- A roller brush sweeps and scrubs; this wall must turn the litter that it throws up in front over its top, towards a box behind.
- Datum: the roller's axis, 55 mm above the floor with a new roller, and 45 mm when its bristles have worn by 10 mm.
- Roller: 110 mm across, 460 mm long, 600 rpm, its front side rising.
- Side plates, to which the wall is fixed: inner faces 468 mm apart.
- Deck roof: underside 61 mm above the axis.
- Water bar in front: its rear face 57 mm ahead of the axis, from 33 to 45 mm above it. Its jets fall straight down, 63 mm ahead of the axis, and must reach the floor.
- Litter up to 15 mm high must get in under the front.
- Load: grit at 3.5 m/s. Always wet, with detergent.
- Yearly number: 300.

Litter leaves the bristles at a tangent, so a flat wall would bounce it back down. An arc round the roller's own axis keeps turning it until it flies rearward. The inside radius is 59.5 mm, 4.5 mm clear of the bristles.

The arc starts 28° below the axis in front and ends straight above it. With a new roller its lower lip is then 26 mm above the floor, and with bristles worn by 10 mm it is still 16 mm up, which lets 15 mm litter in. An arc from 36° below would do with a new roller, at 19 mm, but with a worn one its lip would be only 9 mm up, 6 mm too low. At the top its outside, at 61 mm, just meets the roof and leaves no ledge for dirt. In front the same 61 mm stays behind the jets at 63 mm, so the water reaches the floor.

The sheet is stainless 304, 1.5 mm thick; the curve stiffens it along its 468 mm. It is cut flat, about 124 mm wide, rolled to the radius, and welded to the side plates at its ends. Its long edges are brushed round, since hands reach in here to change the roller.

The model, in build123d:

```python
"""Deck shroud. At 600 rpm the bristles' tips run at 3.5 m/s, and at 2.8 when worn by 10 mm. This wall turns the litter that they throw over the roller and back into the box."""

import math
from build123d import *

X = Vector(1, 0, 0)
DECK_X = 234
SHROUD_T, SHROUD_R, SHROUD_LIP = 1.5, 59.5, 28  # inside radius; its lip lies so many degrees under the roller's axis

inner, outer = ([(r * math.cos(a), r * math.sin(a)) for a in map(math.radians, (-SHROUD_LIP, 0, 90))] for r in (SHROUD_R, SHROUD_R + SHROUD_T))
with BuildPart() as p:
    with BuildSketch(Plane.YZ.offset(-DECK_X)):
        with BuildLine():
            ThreePointArc(*inner)
            ThreePointArc(*outer)
            Line(inner[0], outer[0])
            Line(inner[2], outer[2])
        make_face()
    extrude(amount=2 * DECK_X, dir=X)

result = p.part
```
